One horizontal plate joins a forklift's traction motor, its steered gearbox and the chassis. All positions are from the steering axis; x is across the truck.

- Two 25 mm ribs below, centred at x = ±247.5, with M12 threads at y = ±100 and ±160.
- Slewing bearing below: outside diameter 319.8 mm, eight M10 threads on a 285 mm circle, first at 22.5°. It has a 3 mm high centring rim, 240 mm inside.
- Traction motor above: 100 mm pilot, four M10 screws on a 280 mm circle at 45°.
- Steering servo and encoder above, at x = ±195: 60 mm noses, each with four M8 screws on a 130 mm circle at 45°. Their pinions mesh with a gear on the bearing at 195 mm centres, with 0.4 mm backlash.
- Up to 18 kN passes to each rib.
- A pump shelf begins at x = 270.
- 120 a year.

Gear mesh is the demanding point, since the bearing's groove and the seats of servo and encoder set the 195 mm centre distance. The outline is laser cut from 25 mm S355, and the screw holes are drilled or tapped. The three round seats for motor, servo and encoder are then bored, and the bearing's groove milled, in one clamping.

The groove is 3 mm deep and 320 mm outside. It centres the bearing by its rim, so the eight bolts need only clearance holes. Motor and servo screws have threads in the plate and go in from above.

At 530 × 370 mm the plate covers both ribs and stays 5 mm clear of the pump shelf. Between the bearing's bolt circle and a rib the lever is 105 mm. With 18 kN, and counting only 22 mm of thickness and 332 mm of width to be on the safe side, the plate sees roughly 70 MPa there. That is about a fifth of the 345 MPa at which S355 of this thickness yields, so the plate is strong enough. Its stiffness is a separate sum: as a cantilever of the same section, it bends by about 0.11 mm over that lever at 18 kN.

The part in CadQuery (millimetres):

```python
"""Drive plate."""

import cadquery as cq

RIB_X, RIB_T, RIB_TOP = 235, 25, 470
MODULE = 3
RING_TEETH = 110
PINION_TEETH = 20
PINION_X = MODULE * (RING_TEETH + PINION_TEETH) / 2
PILOT = 100
PLATE_T = 25
PLATE_BOLTS = [(x, y) for x in (RIB_X + RIB_T / 2, -RIB_X - RIB_T / 2) for y in (-160, -100, 100, 160)]
SLEW_OUTER = 285
MOTOR_CIRCLE = 280
SERVO_CIRCLE = 130
SLEW_D = 320
SLEW_GROOVES = (236, 244)
REGISTER = 3
SERVO_NOSE = (60, 40)
CLEAR = {3: 3.4, 4: 4.5, 5: 5.5, 6: 6.6, 8: 9, 10: 11, 12: 13.5, 14: 15.5, 16: 17.5, 20: 22}
SIDES = (1, -1)

base = cq.Workplane("XY", origin=(0, 0, RIB_TOP))

plate = (
    base.box(530, 370, PLATE_T, centered=(True, True, False))
    .edges("|Z")
    .fillet(15)
    .faces(">Z")
    .workplane(origin=(0, 0, 0))
    .hole(PILOT)
    .pushPoints([(side * PINION_X, 0) for side in SIDES])
    .hole(SERVO_NOSE[0])
    .pushPoints(PLATE_BOLTS)
    .hole(CLEAR[12])
    .polarArray(SLEW_OUTER / 2, 22.5, 360, 8)
    .hole(CLEAR[10])
    .polarArray(MOTOR_CIRCLE / 2, 45, 360, 4)
    .hole(10)
)

for side in SIDES:
    screws = (
        base.center(side * PINION_X, 0)
        .polarArray(SERVO_CIRCLE / 2, 45, 360, 4)
        .circle(8 / 2)
        .extrude(PLATE_T)
    )
    plate = plate.cut(screws)

register = base.circle(SLEW_D / 2).circle(SLEW_GROOVES[0] / 2).extrude(REGISTER)

result = plate.cut(register)
```
